At the neck of a back harness, a soft formed cap covers a roller. The part wanted is a second layer over the cap's ridge, to take rubbing and to carry a sewn-on label. The datum is the cap's neck wall, on the centre line.

- The ridge's face is flat and 80 mm wide. It runs from 41 mm below the datum up to the wall.
- Face and wall meet at right angles over an outer radius of 8.5 mm.
- The wall drops from the face, which stands 29 mm above the panel's base, and ends 4.5 mm above that base. The layer must reach the panel's mesh, 0.5 mm above that base.
- The label needs at least 50 mm of width at the bend.
- Sewn to the cap; no working load.
- Washed at 30 °C.
- Yearly need: 3,000.

The ridge bends only one way, so a flat blank with a single fold lies close on it and no forming is needed. I use 1 mm woven nylon and cut it by laser, which seals the edges that stay in view.

The blank tapers from 80 mm at the foot, to match the ridge, to 58 mm at the end of the bend and keeps that width onward, which leaves room for the label. The taper leaves the cap bare on each side, by 8 mm where the bend begins and 11 mm on the wall. There the cap's own cloth takes the rubbing, which the second layer should spare it, so the part as drawn misses that need. The blank must stay 80 mm wide down to the wall's edge; only the last 4 mm, below that edge, may stay at 58 mm. The fold has a radius of 9 mm at the cloth's middle, so its inner face lies on the cap's 8.5 mm corner without a pleat. Past the fold it runs 20 mm down, 16 mm on the wall and 4 mm below the wall's edge, and ends at the mesh. Developed, the piece is about 67 mm long.

CAD program (CadQuery, mm):

```python
"""Hood.

Y runs up the panel; the datum, the outer face of the cap's neck wall, is at y = 730.
Z = 0 is the middle of the cloth on the ridge, 29.5 mm above the panel's base.
"""

from math import cos, pi, sin
import cadquery as cq

CLOTH = 1
TAPE = 0.5
PANEL_TOP = 729
MESH_T = TAPE
UPPER_WINDOW = (549, 560, 677, 689)
YOKE_FOOT = UPPER_WINDOW[-1]
YOKE_Z = 28
YOKE_R = 7.5
HOOD_W = (80, 58)
FOLD_STEPS = 10

HOOD_R = YOKE_R + 1.5 * CLOTH
FOLD_Y = PANEL_TOP - YOKE_R
CROWN = FOLD_Y + pi / 2 * HOOD_R  # the fold's far end, in the flat
DROP = YOKE_Z - YOKE_R - MESH_T


def half_width(y):
    """Half the hood's width at y in the flat, from the yoke's foot to the crown."""
    return (HOOD_W[0] + (HOOD_W[1] - HOOD_W[0]) * (y - YOKE_FOOT) / (CROWN - YOKE_FOOT)) / 2


def fold_section(angle):
    """The cloth's cross-section at an angle round the fold."""
    x = half_width(FOLD_Y + angle * HOOD_R)
    inner, outer = HOOD_R - CLOTH / 2, HOOD_R + CLOTH / 2
    corners = [(x, inner), (-x, inner), (-x, outer), (x, outer)]
    return cq.Wire.makePolygon(
        [cq.Vector(px, FOLD_Y + r * sin(angle), r * cos(angle) - HOOD_R) for px, r in corners],
        close=True,
    )


top = (
    cq.Workplane("XY")
    .workplane(offset=-CLOTH / 2)
    .polyline([
        (-half_width(YOKE_FOOT), YOKE_FOOT),
        (half_width(YOKE_FOOT), YOKE_FOOT),
        (half_width(FOLD_Y), FOLD_Y),
        (-half_width(FOLD_Y), FOLD_Y),
    ])
    .close()
    .extrude(CLOTH)
)

fold = cq.Workplane(
    obj=cq.Solid.makeLoft([fold_section(pi / 2 * k / FOLD_STEPS) for k in range(FOLD_STEPS + 1)])
)

flap = (
    cq.Workplane("XY")
    .box(HOOD_W[1], CLOTH, DROP)
    .translate((0, FOLD_Y + HOOD_R, -HOOD_R - DROP / 2))
)

result = top.union(fold, tol=1e-4).union(flap, tol=1e-4)
```
